In a gas cabinet, the pressure regulator for dilution nitrogen needs a stand on the floor that holds it facing the door, with its axis 110 mm above the floor. The regulator weighs 0.8 kg and has a base 44 mm wide with 3 mm thick ears, held by M3 x 6 screws on its centre line, 28 mm above and below the axis; the floor has two M3 threads 30 mm apart, 35 mm behind the regulator's mounting face. Thirty millimetres up, the stand passes an opening 56 mm square in a sheet shelf, which begins 3 mm before that face and is centred on the regulator; a hand on the knob may push back with 50 N, the air is dry, and 150 are needed a year.

An upright plate with a foot is enough here. I laser cut it from 3.04 mm steel, fold it once, tap it and powder coat it.

Plate and foot are both 50 mm wide, and the foot runs 50 mm back, so the stand passes the shelf's opening with 3 mm free on each side. The foot points backward, to the floor's threads, as the opening begins only 3 mm before the upright.

The thickness is chosen for the threads. A 6 mm screw has 3 mm left behind the regulator's ear, and the sheet gives M3 six turns over that length, with no nuts to hold behind it.

It also bears the push. The foot is weakest beside its two 3.4 mm screw holes, where 50 N x 0.11 m = 5.5 N m gives about 83 MPa over a section of 43.2 x 3.04 mm.

The upright is 150 mm high and ends 12 mm above the top screw, so the whole ear has steel behind it.

CAD program (FreeCAD, mm):

```python
"""Purge stand."""

import math
import FreeCAD as App
import Part
from FreeCAD import Vector

UP = Vector(0, 0, 1)
FRONT = Vector(0, -1, 0)
CLEAR = {2.5: 2.9, 3: 3.4, 4: 4.5, 4.8: 5.5, 5: 5.5, 6: 6.6, 8: 9}  # clearance drills


def pair(middle, apart):
    return (middle - apart / 2, middle + apart / 2)


STRAP = 3.04
SPLIT_Z = 1250
EAR = 12  # length of each of the regulator's ears, with the screw in its middle

PURGE_STAND = (5, 55, 345, 395, SPLIT_Z, 1400)
x0, x1, y0, y1, z0, z1 = PURGE_STAND
MID_X = (x0 + x1) / 2
PURGE_BODY = 44
PURGE_AT = Vector(MID_X, y0, 1360)


def bent(t):
    """Sheet bent up from the flange to the wall, with an inside radius of one thickness."""
    y, z = y0 + 2 * t, z0 + 2 * t  # centre of the bend
    k = math.sqrt(0.5)

    def at(y, z):
        return Vector(x0, y, z)

    wall = Part.makePolygon([at(y0 + t, z1), at(y0, z1), at(y0, z)])
    outside = Part.Arc(at(y0, z), at(y - 2 * t * k, z - 2 * t * k), at(y, z0)).toShape()
    flange = Part.makePolygon([at(y, z0), at(y1, z0), at(y1, z0 + t), at(y, z0 + t)])
    inside = Part.Arc(at(y, z0 + t), at(y - t * k, z - t * k), at(y0 + t, z)).toShape()
    back = Part.LineSegment(at(y0 + t, z), at(y0 + t, z1)).toShape()
    profile = Part.Wire(wall.Edges + [outside] + flange.Edges + [inside, back])
    return Part.Face(profile).extrude(Vector(x1 - x0, 0, 0))


def bore(d, place, way):
    """A hole through the sheet, centred on its outer face at this place."""
    return Part.makeCylinder(d / 2, STRAP + 2, place - way, way)


stand = bent(STRAP)

# Tapped holes
holes = [bore(3, Vector(PURGE_AT.x, PURGE_AT.y, z), FRONT * -1)
         for z in pair(PURGE_AT.z, PURGE_BODY + EAR)]

# Clearance holes for screws
holes += [bore(CLEAR[3], Vector(x, 380, SPLIT_Z), UP) for x in pair(MID_X, 30)]

stand = stand.cut(holes)

# So far all places are measured in the gas cabinet; now the stand's low front left corner becomes the origin.
result = stand.translated(Vector(-x0, -y0, -z0))
Part.show(result)
```
